The lowest strip of skin at the back of an indoor delivery robot closes the base between the main shell and the floor, and takes kicks and the odd bump when the robot backs up. It fixes to a flat steel bracket whose outer face stands 227 mm behind the drive axle, with holes for 3.5 mm tapping screws at 71 mm above the floor, in the middle and 140 mm to each side, driven from inside. The shell above begins 87 mm up, with half width 246 mm, half length 260.5 mm and corner radius 109 mm, and the strip should continue its line; its ends disappear inside side skins that curl under the base, and at least 30 mm must stay free below it for ramps and door strips. Seen from behind, the outer face of each side skin is an arc of 85 mm radius there, about a point 172 mm from the middle and 110 mm up, and its edge rolls 7 mm inward. That edge runs from 222 mm behind the axle at 34 mm up to 165 mm behind it at 86 mm up. Production is 1,500 a year.

A curved strip in full view that gets kicked suits injection moulding in polycarbonate, with a 3 mm wall and a coat of paint.

It runs from 34 to 86 mm above the floor, so a 1 mm seam is left under the shell. It is fullest near the top, at 260 mm from the axle, and draws in to 255.5 mm at the lower edge, which tucks it under.

Three bosses grow from the inside and end on the bracket's face. The middle one is about 30 mm long and the outer ones are shorter, because the band bows forward there. Screws from inside leave the outside clean.

Shallow six-sided dimples, 9.5 mm across and 1 mm deep, cover both sides and leave 2 mm of wall. The ends are cut to a curve that stays inside the side skins.

CAD program (FreeCAD, mm):

```python
"""Rear band, drawn facing forward (-y) and fitted turned round; the drive axle is at y = 0 and the floor at z = 0."""

import math

import FreeCAD as App
import Part
from FreeCAD import Vector

HEEL_X, HEEL_Z, HEEL_R = 172, 110, 85
WALL = 3
SEAM = 0.5
DRAFT = 1
COVER_RIM = [(-14, 7), (1170, 7), (1225, 12), (1280, 17), (1400, 19), (1500, 19)]
BASE_BOW = 850
BAND = [(34, 229, 255.5, 110), (47, 237, 258.5, 110), (60, 242.5, 260, 110), (73, 246, 260.5, 110), (86, 247, 259.5, 110)]  # height, half width, half length, corner radius; fullest just above the screws
BAND_END = [(218, 33), (198, 47), (185, 60), (172, 73), (154, 87)]  # y and z of the ends, which are kept 1.5 thick
FACET_D, FACET_PITCH, FACET_DEEP, FACET_ROWS, FACET_RUN = 9.5, 12.5, 1, (44, 55, 66, 77), (74, 218)
TAIL_Y = 227
BAND_SCREW_X = (-140, 0, 140)
GUIDE_Z = 71
PILOT, BOSS_D = 2.8, 7.5  # for the 3.5 tapping screw
SIDES = (-1, 1)
BAND_FRONT = max(row[2] for row in BAND)


def blend(rows, run):
    """The value at that run, on a smooth curve through the rows that never overshoots them."""
    rates = [(b[1] - a[1]) / (b[0] - a[0]) for a, b in zip(rows, rows[1:])]
    slopes = [rates[0], *(2 * p * q / (p + q) if p * q > 0 else 0 for p, q in zip(rates, rates[1:])), rates[-1]]
    k = sum(run > row[0] for row in rows[1:-1])
    (start, a), (end, b) = rows[k : k + 2]
    t = (run - start) / (end - start)
    return a + (b - a) * t * t * (3 - 2 * t) + (end - start) * t * (1 - t) * ((1 - t) * slopes[k] - t * slopes[k + 1])


def plan(z, w, l, r):
    """Straight sides, bowed ends and round corners."""
    a = math.asin((w - r) / (BASE_BOW - r))
    x, y = BASE_BOW * math.sin(a), l - BASE_BOW * (1 - math.cos(a))
    side = l - BASE_BOW + (BASE_BOW - r) * math.cos(a)
    middle = (math.pi / 2 - a) / 2
    mid_x, mid_y = w - r + r * math.cos(middle), side + r * math.sin(middle)
    edges = []
    for s in SIDES:
        edges += [
            Part.LineSegment(Vector(s * w, -s * side, z), Vector(s * w, s * side, z)).toShape(),
            Part.Arc(Vector(s * w, s * side, z), Vector(s * mid_x, s * mid_y, z), Vector(s * x, s * y, z)).toShape(),
            Part.Arc(Vector(s * x, s * y, z), Vector(0, s * l, z), Vector(-s * x, s * y, z)).toShape(),
            Part.Arc(Vector(-s * x, s * y, z), Vector(-s * mid_x, s * mid_y, z), Vector(-s * w, s * side, z)).toShape(),
        ]
    return Part.Wire(edges)


def stack(rows, wall=0):
    """A body through rows of plans; with a wall, the body that far inside it."""
    wires = []
    for k, (z, *sizes) in enumerate(rows):
        a, b = rows[max(k - 1, 0)], rows[min(k + 1, len(rows) - 1)]
        sizes = [size - wall * math.hypot(1, (q - p) / (b[0] - a[0])) for size, p, q in zip(sizes, a[1:], b[1:])]
        wires.append(plan(z, *sizes))
    return Part.makeLoft(wires, True, False, False, 8)


def peg(d, length, draft=DRAFT):
    """A boss or core pin that widens along z from its tip."""
    return Part.makeCone(d / 2, d / 2 + length * math.tan(math.radians(draft)), length)


def boss(length, deep):
    """A boss for a tapping screw, its tip at z = 0."""
    return peg(BOSS_D, length).cut(peg(PILOT + 0.1, deep, draft=-0.55))


def band_plan(z):
    return [blend([(row[0], row[k]) for row in BAND], z) for k in (1, 2, 3)]


def facet_places(body):
    """A honeycomb of places on the band, left and right of its plain middle."""
    places = []
    faces = [face for face in body.Faces if not isinstance(face.Surface, Part.Plane)]
    for row, z in enumerate(FACET_ROWS):
        w, l, r = band_plan(z)
        bowed = math.asin((w - r) / (BASE_BOW - r))
        for k in range(int((FACET_RUN[1] - FACET_RUN[0]) / FACET_PITCH) + row):
            run = FACET_RUN[0] + (k + row % 2 / 2) * FACET_PITCH
            a = min(run / BASE_BOW, bowed)
            b = a + (run - a * BASE_BOW) / r
            x, y = (BASE_BOW - r) * math.sin(a) + r * math.sin(b), l - BASE_BOW + (BASE_BOW - r) * math.cos(a) + r * math.cos(b)
            for s in SIDES:
                start, out = Vector(s * x, -y, z), Vector(s * math.sin(b), -math.cos(b), 0)
                line = Part.Line(start, start + out)
                hits = [(face, Vector(p.X, p.Y, p.Z)) for face in faces for p in line.intersectCS(face.Surface)[0]]
                face, point = max(hits, key=lambda hit: hit[1].dot(out))
                normal = face.normalAt(*face.Surface.parameter(point))
                across = normal.cross(Vector(0, 0, 1))
                places.append(App.Placement(point, App.Rotation(across, normal.cross(across), normal, "ZXY")))
    return places


def band():
    # a shallow six-sided dimple
    corner = FACET_D * 5 / 8 / math.cos(math.radians(30))
    angles = [math.radians(30 + 60 * k) for k in range(6)]
    rim = [Vector(corner * math.cos(a), corner * math.sin(a), FACET_DEEP / 4) for a in angles]
    rim.append(rim[0])
    tip = Vector(0, 0, -FACET_DEEP)
    faces = [Part.Face(Part.makePolygon(rim))]
    faces += [Part.Face(Part.makePolygon([p, q, tip, p])) for p, q in zip(rim, rim[1:])]
    facet = Part.makeSolid(Part.makeShell(faces))

    outside = stack(BAND)
    body = outside.cut(stack(BAND, WALL))

    # ends inside the curl of the side covers
    wires = []
    for run in (0, BAND_FRONT / 2):
        inset = run * math.tan(math.radians(0.6))
        y = run - BAND_FRONT - 1
        r = HEEL_R - COVER_RIM[0][1] - SEAM - inset
        low, top = HEEL_Z - r, BAND[-1][0] - inset
        a = math.asin((HEEL_Z - top) / r)
        x = HEEL_X + r * math.cos(a)
        middle = (math.pi / 2 + a) / 2
        mid_x, mid_z = HEEL_X + r * math.cos(middle), HEEL_Z - r * math.sin(middle)
        wires.append(Part.Wire([
            Part.LineSegment(Vector(-HEEL_X, y, low), Vector(HEEL_X, y, low)).toShape(),
            Part.Arc(Vector(HEEL_X, y, low), Vector(mid_x, y, mid_z), Vector(x, y, top)).toShape(),
            Part.LineSegment(Vector(x, y, top), Vector(-x, y, top)).toShape(),
            Part.Arc(Vector(-x, y, top), Vector(-mid_x, y, mid_z), Vector(-HEEL_X, y, low)).toShape(),
        ]))
    body = body.common(Part.makeLoft(wires, True, True))

    points = [Vector(-2 * HEEL_X, -y, z) for y, z in BAND_END]
    curve = Part.BSplineCurve()
    curve.interpolate(points)
    back = Part.makePolygon([
        points[-1],
        Vector(-2 * HEEL_X, 0, BAND_END[-1][1]),
        Vector(-2 * HEEL_X, 0, BAND_END[0][1]),
        points[0],
    ])
    profile = Part.Face(Part.Wire([curve.toShape()] + back.Edges))
    body = body.cut(profile.extrude(Vector(4 * HEEL_X, 0, 0)))

    return body.cut([facet.transformed(place.toMatrix()) for place in facet_places(outside)])


inside = stack(BAND, WALL - 1)
bosses = []
for x in BAND_SCREW_X:
    place = App.Placement(Vector(x, -TAIL_Y, GUIDE_Z), App.Rotation(Vector(1, 0, 0), 90))
    bosses.append(boss(40, 18.5 if x else 30).transformed(place.toMatrix()).common(inside))
rear = band().fuse(bosses)

result = rear
Part.show(result)
```
